A gearbox slides along a flat steel shelf to tension its drive chain. This piece stands on the shelf and carries the M10 × 70 screw that pushes the gearbox, with a lock nut 8.4 mm thick and 16 mm across flats.

Take the shelf's top as datum. The gearbox foot is 20 mm high and moves 36 mm away from the piece. The screw's line is 36 mm to one side of the gearbox's centre, and the foot reaches 52 mm. The gearbox's motor hangs over the screw, 50 mm above the shelf. At full travel, 34 mm is left between the screw's head and the foot's nearest position; piece and nut must share it. Peak chain pull can press back on the screw with 3 kN if the foot bolts slip. Outdoors, under a hood. Sixty a year.

The job is a thread held firmly at the right height, so a short piece of flat bar is enough: S235, 15.9 × 25.4 mm, sawn 30 mm long, drilled and tapped M10 for the screw and M6 for a set screw that holds it, then welded to the shelf.

The thread sits 13 mm above the shelf, so that a socket of up to 24 mm across can turn the screw from its end with 1 mm to spare. At 11 mm the nut's corners, 9.2 mm from its centre, would still clear the shelf, but that socket would strike it. The screw's tip spans 8 to 18 mm above the shelf, so it meets the 20 mm foot with its whole face.

A lock nut could not be tightened here, even at 13 mm. The jaws of a 16 mm open spanner reach about 17 mm from its centre and strike the shelf, and the motor bars the way from above. A weld more than 3.8 mm high along that side of the bar would foul the nut as well. So an M6 hole is tapped at the same height from the bar's outer end into the thread: a set screw with a brass tip there holds the screw in place of the nut. It has 10 mm of bar to sit in. The tension screw's designer is asked to raise the screw to 13 mm, leave out the nut and add an M6 × 10 set screw with a brass tip.

At 15.9 mm the bar gives the screw 1.6 diameters of thread. It takes 15.9 mm of the 34 available; with a nut it would be 24.3 mm. With 3 kN at 13 mm, the bar's root sees 39 N m on a 30 × 15.9 mm section, about 31 MPa, which is little for S235.

The model, in FreeCAD:

```python
"""Push block. Its length lies along z and x points to the gearbox; the shelf's top is at y = -12.7."""

import FreeCAD as App
import Part
from FreeCAD import Vector

P16 = 15.88
T25 = 25.4
PUSH_AT = (36, 302, 13)  # its height lets a socket turn the screw above the shelf
PUSH_W = 30
X = Vector(1, 0, 0)
Z = Vector(0, 0, 1)


def bores(part, d, points, way, depth):
    """Holes in the part that is being built, from points along a way."""
    return part.cut([Part.makeCylinder(d / 2, depth, Vector(*p), way) for p in points])


length = PUSH_W
drilled = [(10, (P16 / 2, PUSH_AT[2] - T25 / 2, PUSH_W / 2), -X, P16),
           (6, (0, PUSH_AT[2] - T25 / 2, PUSH_W), -Z, PUSH_W / 2)]  # from the outer end, for the set screw that holds the M10 screw

part = Part.makeBox(P16, T25, length, Vector(-P16 / 2, -T25 / 2, 0))
for d, point, way, depth in drilled:
    part = bores(part, d, [point], way, depth)

result = part
Part.show(result)
```
